A plug-in leg for a 30 kg spraying drone; two legs share one skid. 800 a year.

Datum: the leg's top end, on the axis of its socket.
- The socket is upright, 20.3 mm in bore, and holds the leg from 0 to 48 mm down. The top end is the stop.
- A lock block with a 21.5 mm passage surrounds the leg down to 70 mm. Its 6 mm pin enters 60 mm down, parallel to the skid.
- A peg for the spray boom, with a 9.8 mm stem, is bonded right through the leg, parallel to the skid, 231 mm down and 49 mm outboard.
- The skid's axis is 404 mm down and 108.5 mm outboard. Its clamp turns to any angle, takes the leg's end 26 mm deep, and stops it 20 mm short of that axis.

Worst landing: 294 N upward at the skid. It meets mud, water and farm chemicals, and is fitted and removed by hand.

A straight top, an outboard foot and round sockets at both ends make this a bent tube. The socket sets 20 mm outside; the wall is mine to choose.

The landing gives 294 × 0.1085 = 32 N m at the lock hole. With a 2.5 mm wall in 6061-T6 that is 61 MPa, about a quarter of yield, which leaves room for a worse landing.

The straight part is 75 mm long, so the bend begins just below the lock block. The tube then turns 19° and runs straight for 300 mm, through the boom peg's place and on to the skid clamp. A single bend of 80 mm radius, four diameters, keeps the tube round.

Both cross holes run parallel to the skid, so they lie where landing bends the tube least. Turned by 90°, the lock hole would nearly double the stress there. It is 6.8 mm wide, so the 6 mm pin drops in once the leg is on its stop. The peg's hole is 10 mm, with room for adhesive. Both ends are chamfered, and the tube is anodised.

The model, in build123d:

```python
"""Leg. Both of its cross holes run along the skid, where a landing bends it least.

The origin lies 90 mm along the skid from the drone's centre, abreast of the leg: the leg's top end, the brief's datum, lies at (0, LEG_Y, LEG_TOP). x runs along the skid, y outboard, z up."""

import math
from build123d import *

BOTTOM = -70
BELLY_T = 1.9
BELLY_GAP = 1
BELLY_TOP = BOTTOM - BELLY_GAP
BELLY_UNDER = BELLY_TOP - BELLY_T
BRACKET_R = 180
LOCK_PIN = 6
LOCK_PLAY = 0.8  # so that the pin drops in once the leg is on its stop
LEG_LOCK_T = 20
EYE_X = (-340, 70)
LEG_D, LEG_WALL, LEG_TOP, LEG_KNEE, LEG_BEND_R, LEG_SPLAY = 20, 2.5, -23, -98, 80, 19
LEG_Y = BRACKET_R * math.sin(math.radians(60))
LEG_SHIN = 300
PEG_HOLE = 10
SPLAY = math.radians(LEG_SPLAY)
KNEE = Pos(0, LEG_Y + LEG_BEND_R * (1 - math.cos(SPLAY)), LEG_KNEE - LEG_BEND_R * math.sin(SPLAY)) * Rot(LEG_SPLAY, 0, 0)  # the shin runs down its -z
PEG_DOWN = ((EYE_X[1] - EYE_X[0]) / 2 - KNEE.position.Y) / math.sin(SPLAY)  # puts the boom peg 205 mm from the drone's middle, half the distance between the two eyes (EYE_X) that hold a boom
ALONG_X = Rot(0, 90, 0)
LEG_LOCK_Z = BELLY_UNDER - LEG_LOCK_T / 2
PEG_AT = Pos((KNEE * Pos(0, 0, -PEG_DOWN)).position)
LEG_HOLES = ((Pos(0, LEG_Y, LEG_LOCK_Z), LOCK_PIN + LOCK_PLAY), (PEG_AT, PEG_HOLE))

with BuildPart() as leg:
    with BuildLine() as path:
        Line((0, LEG_Y, LEG_TOP), (0, LEG_Y, LEG_KNEE))
        TangentArc((0, LEG_Y, LEG_KNEE), KNEE.position, tangent=(0, 0, -1))
        Line(KNEE.position, (KNEE * Pos(0, 0, -LEG_SHIN)).position)
    with BuildSketch(Plane((0, LEG_Y, LEG_TOP))):
        Circle(LEG_D / 2)
        Circle(LEG_D / 2 - LEG_WALL, mode=Mode.SUBTRACT)
    sweep(path=path.wire())
    chamfer([face.outer_wire().edge() for face in leg.faces().filter_by(GeomType.PLANE)], 0.5)
    for place, d in LEG_HOLES:
        with Locations(place * ALONG_X):
            Cylinder(d / 2, 2 * LEG_D, mode=Mode.SUBTRACT)

result = leg.part
```
